- One sits on each end of a toy robot's crankshaft and swings a leg carrier. The two must stand half a turn apart without any setting.
- Datum: shaft axis; distances run outward from the robot's middle plane.
- Shaft: 4 mm across, ends at 21. One flat, 1.4 from the axis, runs its whole length. Its ends are knurled.
- Gearcase bearing: bore 6.6, out to 10.2. A clutch part or gear bears on this piece's inner end at 6.15, and the clutch spring pushes it outward with up to 12 N.
- Carrier: steel, from 14.6 to 16.1, with a slot 9.8 wide that points at its pivot, 16.1 from the axis. It must swing at least 5° each way.
- Thigh: turns on this piece in bores of 6.55 (10.6 to 14.2) and 6.4 (21.6 to 24.9). Its floor, 24.9 to 26.1, has a hole of 4.9 and must not come off outward. It can be reached from outside through a 7.4 hole.
- Loads: 320 N from the carrier when a leg is forced; and, when the feet are spread, 60 N sideways at a foot, 83.5 below the axis, which the thigh passes on to this piece.
- 400,000 a year.

Five degrees at 16.1 mm needs a throw of 1.4, so I take 1.5. The eccentric is 9.6 across, 0.2 under the slot, and 1.9 thick. It just covers the inner journal: 1.5 + 3.2 = 4.7 against a radius of 4.8. So the mould parts at its inner face without an undercut, and the carrier slips on over the outer end.

The journals are about 6.4 and 6.2 across. The steel shaft runs inside them to 21 and takes the bending up to there. The thigh's outer bore lies beyond its end, on acetal alone. Spread feet load the thigh's two bores, 10.85 apart, with 60 × 83.5 / 10.85 = 460 N each. At 2.25 past the shaft's end that makes 1040 N mm, or some 54 MPa in the 1.1 wall round that end, and acetal yields at about 65. That leaves little to spare, so it is to be tested. At the thigh's inner bore the shaft carries the whole 60 × 83.5 = 5010 N mm, up to some 1000 MPa where its flat lies worst, so it must be hardened to yield above that. The slot's straight side touches the eccentric only along a line 1.5 long, so 320 N may leave a mark on the acetal; that is to be tested.

The bore has the shaft's flat, square to the throw. Turned end for end, the second piece therefore points the opposite way. The last 5 mm of the bore is a press fit, and the shaft bottoms there. Spread feet pull this piece outward with 60 N, by way of the thigh's floor, washer and screw, and the clutch spring adds 12: 72 N. The fit is 0.05 tight, which presses the acetal on the shaft with some 12 MPa and holds about 150 N when new, at a friction of 0.2; the knurl bites besides. Acetal slackens with time, so the hold is to be tested on aged pieces.

A shoulder at 24.7 and an end of 4.6 out to 26.3 leave the thigh's floor 0.4 of play. A pilot in that end takes a 2 mm tapping screw, which with a washer keeps the thigh on.

CAD program (build123d, mm):

```python
"""Crank. An eccentric between two journals. Its bore fits the shaft one way only, with the flat square to the throw: turned end for end,
the second crank stands half a turn from the first. It is pressed on until the shaft bottoms."""

from math import copysign, cos, radians, sqrt, tan
from build123d import *

THIN_WALL = 1.2
SCREW_D = 2.0
PILOT = 0.8
PRESS = -0.05
THIGH_X = 21
HIP_FLOOR = 3.9
SHAFT_D = 4
SHAFT_FLAT = 1.4
CRANKSHAFT_L = 42
THROW, ECCENTRIC_D, CRANK_SLEEVE_D, CRANK_STUB_D, CRANK_END_D = 1.5, 9.6, 6.4, 6.2, 4.6
CRANK_Z = (6.15, 14.4, 16.3, THIGH_X + HIP_FLOOR - 0.2, THIGH_X + HIP_FLOOR + THIN_WALL + 0.2)  # inner end, faces of the eccentric, shoulder, outer end
CUT = Mode.SUBTRACT


def outline(corners, z=0.0, inset=0.0):
    """A closed wire at height z through corners (x, y) or (x, y, radius), drawn in by inset."""
    points = [Vector(c[0], c[1], z) for c in corners]
    hand = copysign(1, sum(a.X * b.Y - b.X * a.Y for a, b in zip(points, points[1:] + points[:1])))
    runs = []
    for k, corner in enumerate(corners):
        come, go = (points[k] - points[k - 1]).normalized(), (points[(k + 1) % len(points)] - points[k]).normalized()
        turn, inward = come.get_angle(go), copysign(1, come.cross(go).Z)
        middle = Vector(-come.Y - go.Y, come.X + go.X).normalized()
        at = points[k] + middle * (hand * inset / cos(radians(turn / 2)))
        radius = max(corner[2] - inward * hand * inset, 0.2) if len(corner) > 2 else 0
        reach = radius * tan(radians(turn / 2))
        runs.append((at - come * reach, at + middle * (inward * radius * (1 / cos(radians(turn / 2)) - 1)), at + go * reach) if radius else (at,))
    edges = []
    for run, following in zip(runs, runs[1:] + runs[:1]):
        edges += [Edge.make_three_point_arc(*run)] if len(run) > 1 else []
        edges.append(Edge.make_line(run[-1], following[0]))
    return Wire(edges)


def turned(profile, at=(0, 0, 0), way=(0, 0, 1)):
    """A profile of (radius, height[, corner radius]) revolved about the line from at along way; it is closed to the axis."""
    closed = [(0, profile[0][1])] * bool(profile[0][0]) + list(profile) + [(0, profile[-1][1])] * bool(profile[-1][0])
    solid = Solid.revolve(Plane.XZ * Face(outline(closed)), 360, Axis.Z)
    return Plane(at, z_dir=way) * solid


def post(at, d, z0, z1, draft=0.6):
    """A round boss, peg or core pin, d across at z0, that narrows toward z1."""
    plane = Plane((*at, z0), z_dir=(0, 0, copysign(1, z1 - z0)))
    if not draft:
        return Solid.make_cylinder(d / 2, abs(z1 - z0), plane)
    return Solid.make_cone(d / 2, d / 2 - abs(z1 - z0) * tan(radians(draft)), abs(z1 - z0), plane)


def pilot(at, depth, d=SCREW_D, z=0.0):
    """The cored hole in which a tapping screw cuts its thread, with its lead-in; it runs up from z, or down if depth is below nought."""
    r = PILOT * d / 2
    return turned([(r + 0.35, -0.1), (r + 0.02, 0.35), (r + 0.02 - abs(depth) * 0.009, abs(depth))], (*at, z), (0, 0, copysign(1, depth)))


def dee(z, play=0.0):
    """The crankshaft's section at height z, with its flat toward +y."""
    r, flat = (SHAFT_D + play) / 2, SHAFT_FLAT + play / 2
    ends = [(s * sqrt(r**2 - flat**2), flat, z) for s in (-1, 1)]
    return Wire([Edge.make_three_point_arc(ends[0], (0, -r, z), ends[1]), Edge.make_line(ends[1], ends[0])])


def dee_bore(*steps):
    """A cutter through that section at several (height, play)."""
    return Solid.make_loft([dee(*step) for step in steps], ruled=True)


z0, z1, z2, z3, z4 = CRANK_Z
r, floor = CRANK_STUB_D / 2, CRANKSHAFT_L / 2
with BuildPart() as crank:
    add([turned([(CRANK_SLEEVE_D / 2 - 0.3, z0), (CRANK_SLEEVE_D / 2 - 0.07, z0 + 0.3), (CRANK_SLEEVE_D / 2 + 0.01, z1)]), post((THROW, 0), ECCENTRIC_D, z1, z2, 0)])
    add(turned([(r + 0.06, z2), (r - 0.02, z3 - 0.3), (r - 0.3, z3), (CRANK_END_D / 2 + 0.02, z3), (CRANK_END_D / 2, z4)]))
    add([dee_bore((z0 - 0.1, 0.6), (z0 + 0.3, 0.14), (floor - 5, PRESS), (floor, PRESS)), pilot((0, 0), floor - z4 - 0.1, z=z4)], mode=CUT)

result = crank.part
```
